This ties a carousel's rising carriage together; x, y in mm from its axis.

- (0, 0), on top: bearing housing, 70 mm spigot, four M6 on 45 mm radius at 45°.
- (70, 0), below: load cell, M3 at x ±14.5. A 20 mm nut body and two 6 mm pins at y ±22 pass through, all floating 0.75 mm. Lift 400 N.
- (0, ±62), below: guide brackets, M5 at x ±20, 10 mm buffer rising between. 4 mm dowels at x ±11.5 locate the one at y = 62; the other floats on its screws. Fixed columns and switches, within x ±21, pass from |y| = 74 outward.
- (-72.1, 0), on top: shaft block, M5 at y ±20, 11 mm shaft through.
- (-72.1, 63.1), on top: motor, 38.1 mm spigot, M4 on 47.14 mm square, ±1.5 mm along y.
- Keep clear: x > 41, y < -31; x > 51, y > 50; x > 44, y > 56; cables near (-45, -60).
- Skin inside ±106.8, M3 screws.
- Switch flag below, M3 at (31, 76) and (31, 86); cable clamp on the edge at y = 50, M3 at x = 55 and 85; cable tie on top, M4 at (-61, -35).
- 250 yearly.

Everything on the carriage takes its position from this piece, so it is one milled plate of 6061-T6, not a folded tray. It fills the skin at 213.6 mm square. At 8 mm thick, its edges take the skin's M3 screws at mid-thickness.

The housing's spigot sits in a 70 mm bore, and two reamed holes take the dowels of the guide bracket at y = 62; the other bracket settles in the play of its screws, so that the two guides do not bind. The nut's hole is 21.5 mm and the pin holes 7.5 mm, which gives the 0.75 mm of float. Slots let the motor move 1.5 mm each way for belt tension.

Two corners are cut away for the fixed motor and the hanging cables, two notches 46 mm wide pass the columns and their switches, and a 60 x 54 mm window passes the other cables. Beside the load cell, at x = 52, 79 mm of width is left. 400 N at 18 mm from there gives 7,200 / (79 x 8² / 6) = 9 MPa. The bore and the notches leave less where the guide brackets hold: 73 mm at x = 20, through their screw holes. 400 N at 50 mm gives at most 20,000 / (73 x 8² / 6) = 26 MPa there. Least is left at x = 0, between the bore and the buffers' slots: two strips of 20.5 mm. Even if the brackets' screws at x = 20 took none of the moment, 400 N at 70 mm would give 28,000 / (41 x 8² / 6) = 64 MPa there, under a quarter of the alloy's yield, so the plate is strong enough with its cuts.

The part in CadQuery (millimetres):

```python
"""Lift plate."""

import math
import cadquery as cq

PLATE_Z, PLATE_TOP = 86, 94
SLEEVE = 108
SLEEVE_R = 20
SLEEVE_T = 1.2
SLEEVE_SCREW_X = 31
SLEEVE_SCREW_Y = 20
UPRIGHT_Y = 84
LIFT_RAIL = dict(width=15, height=10, waist=12.6, top=16, gap=4, block_w=32, block_l=58.8, steel_l=43.4, holes=25, thread=4)
CHEEK_T = 12
CHEEK_BOLT_X = 20
CHEEK_DOWEL_X = 11.5
GUIDE_NOTCH_W, GUIDE_NOTCH_Y, BUFFER_NOTCH_W, MOTOR_NOTCH = 46, 70, 13, (39, -29)
SCREW_X = 70
NUT_D = 20
NUT_FLOAT = 0.75
KEEPER_D = 6
KEEPER_SPAN = 44
CELL_SCREWS = 29
LIFT_FLAG_Y = (76, 86)
BLOCK_BOLTS = 40
LIFT_TIE = (-61, -35)
LOOP_X = 70
LOOP_NOTCH = (44, 50)
LOOP_SCREWS = 30
HOUSING_PILOT = 70
HOUSING_BOLT_R = 45
COUNTER_X, FIRST_BELT_C = -72.1, 63.1
NEMA23 = dict(side=56.4, length=41, holes=47.14, pilot=38.1, boss=1.6, shaft=6.35, reach=21, flat=15, front=5, rear=14, ties=36, rotor=28)
LEAD_IN = {"bore": 0.5, "ream": 0.3}
DOWEL_PRESS = 3.98
CLEAR = {2: 2.4, 2.5: 2.9, 3: 3.4, 4: 4.5, 5: 5.5, 6: 6.6}
PITCH = {2: 0.4, 2.5: 0.45, 3: 0.5, 4: 0.7, 5: 0.8, 6: 1, 8: 1.25}
DOWN = (0, 0, -1)
FRONT = (0, -1, 0)
REAR = (0, 1, 0)


def polar(r, degrees):
    return r * math.cos(math.radians(degrees)), r * math.sin(math.radians(degrees))


def square(dx, dy, x=0, y=0):
    """The four corners of a hole pattern dx by dy about (x, y)."""
    return [(x + i * dx / 2, y + j * dy / 2) for i in (-1, 1) for j in (-1, 1)]


def spaced(count, pitch, middle=0):
    return [middle + (k - (count - 1) / 2) * pitch for k in range(count)]


CHEEK_Y = UPRIGHT_Y - LIFT_RAIL["top"]
CHEEK_MIDDLE = CHEEK_Y - CHEEK_T / 2
CHEEK_DOWELS = [(i * CHEEK_DOWEL_X, CHEEK_MIDDLE) for i in (-1, 1)]
PLATE_HALF, PLATE_T = SLEEVE - SLEEVE_T, PLATE_TOP - PLATE_Z
CAROUSEL_MOTOR_BOLTS = square(NEMA23["holes"], NEMA23["holes"], COUNTER_X, FIRST_BELT_C)
HOUSING_BOLTS = [polar(HOUSING_BOLT_R, 45 + 90 * k) for k in range(4)]
CHEEK_BOLTS = square(2 * CHEEK_BOLT_X, 2 * CHEEK_MIDDLE)
KEEPERS, CELL_BOLTS = [(SCREW_X, y) for y in spaced(2, KEEPER_SPAN)], [(SCREW_X + i * CELL_SCREWS / 2, 0) for i in (-1, 1)]
LIFT_FLAG_BOLTS = [(SLEEVE_SCREW_X, y) for y in LIFT_FLAG_Y]
SLEEVE_TAPS = [((i * x, y, PLATE_Z + PLATE_T / 2), way, 3, 6.5) for i in (1, -1) for x, y, way in (
    (PLATE_HALF, -SLEEVE_SCREW_Y, (-i, 0, 0)), (PLATE_HALF, SLEEVE_SCREW_Y, (-i, 0, 0)), (SLEEVE_SCREW_X, -PLATE_HALF, REAR), (SLEEVE_SCREW_X, PLATE_HALF, FRONT))]
LOOP_TAPS = [((x, LOOP_NOTCH[1], PLATE_Z + PLATE_T / 2), FRONT, 3, 6.5) for x in spaced(2, LOOP_SCREWS, LOOP_X)]
LIFT_PLATE_HOLES = (
    ([(0, 0)], HOUSING_PILOT, "bore"),
    (HOUSING_BOLTS, 6, "tap"),
    (CHEEK_BOLTS, CLEAR[5], "clear"),
    (CHEEK_DOWELS, DOWEL_PRESS, "ream"),
    (KEEPERS, KEEPER_D + 2 * NUT_FLOAT, "clear"),
    (CELL_BOLTS, CLEAR[3], "clear"),
    (LIFT_FLAG_BOLTS, 3, "tap"),
    ([LIFT_TIE], 4, "tap"),
    ([(COUNTER_X, j * BLOCK_BOLTS / 2) for j in (-1, 1)], 5, "tap"),
)
LIFT_WINDOW_AT, LIFT_WINDOW = (-67, -69), (60, 54)  # cables pass up through it


def rounded_block(width, height, r, x=0, y=0):
    """A block as thick as the plate, centred on (x, y), with rounded corners."""
    return (
        cq.Workplane("XY", origin=(x, y, PLATE_Z))
        .rect(width, height)
        .extrude(PLATE_T)
        .edges("|Z")
        .fillet(r)
    )


def lift_plate_blank():
    outline = rounded_block(2 * PLATE_HALF, 2 * PLATE_HALF, SLEEVE_R - SLEEVE_T)
    plate = cq.Workplane("XY", origin=(0, 0, PLATE_Z)).newObject(outline.vals())
    for y in (GUIDE_NOTCH_Y + 30, -GUIDE_NOTCH_Y - 30):
        plate = plate.cut(rounded_block(GUIDE_NOTCH_W, 60, 6, 0, y))
    # the lift motor stands in it
    plate = plate.cut(rounded_block(100, 100, 6, MOTOR_NOTCH[0] + 50, MOTOR_NOTCH[1] - 50))
    # the loop of leads hangs in it
    plate = plate.cut(rounded_block(100, 100, 6, LOOP_NOTCH[0] + 50, LOOP_NOTCH[1] + 50))
    plate = plate.cut(rounded_block(*LIFT_WINDOW, 12, *LIFT_WINDOW_AT))
    return (
        plate
        # the upper buffers stand in these
        .pushPoints([(0, GUIDE_NOTCH_Y), (0, -GUIDE_NOTCH_Y)])
        .slot2D(2 * (GUIDE_NOTCH_Y - CHEEK_MIDDLE) + BUFFER_NOTCH_W, BUFFER_NOTCH_W, 90)
        .cutBlind(PLATE_T)
        .pushPoints([(SCREW_X, 0)])
        .circle(NUT_D / 2 + NUT_FLOAT)
        .cutBlind(PLATE_T)
        .pushPoints([(COUNTER_X, 0)])
        .circle(9)
        .cutBlind(PLATE_T)
        # slots to tension the first belt
        .pushPoints([(COUNTER_X, FIRST_BELT_C)])
        .slot2D(NEMA23["pilot"] + 3.4, NEMA23["pilot"] + 0.4, 90)
        .cutBlind(PLATE_T)
        .pushPoints(CAROUSEL_MOTOR_BOLTS)
        .slot2D(CLEAR[4] + 3, CLEAR[4], 90)
        .cutBlind(PLATE_T)
    )


piece = lift_plate_blank()

# Seats and dowel holes get a lead-in.
for places, d, kind in LIFT_PLATE_HOLES:
    piece = piece.pushPoints(places).circle(d / 2).cutBlind(PLATE_T)
    if kind in LEAD_IN:
        lead_in = LEAD_IN[kind]
        for x, y in places:
            piece = piece.cut(cq.Solid.makeCone(d / 2 + lead_in, d / 2, lead_in, cq.Vector(x, y, PLATE_TOP), cq.Vector(*DOWN)))

# A blind tapped hole is drilled three pitches deeper.
for mouth, way, d, depth in SLEEVE_TAPS + LOOP_TAPS:
    plane = cq.Plane(origin=mouth, normal=way)
    piece = piece.cut(cq.Workplane(plane).circle(d / 2).extrude(depth))
    piece = piece.cut(cq.Workplane(plane).circle((d - PITCH[d]) / 2).extrude(depth + 3 * PITCH[d]))

result = piece
```
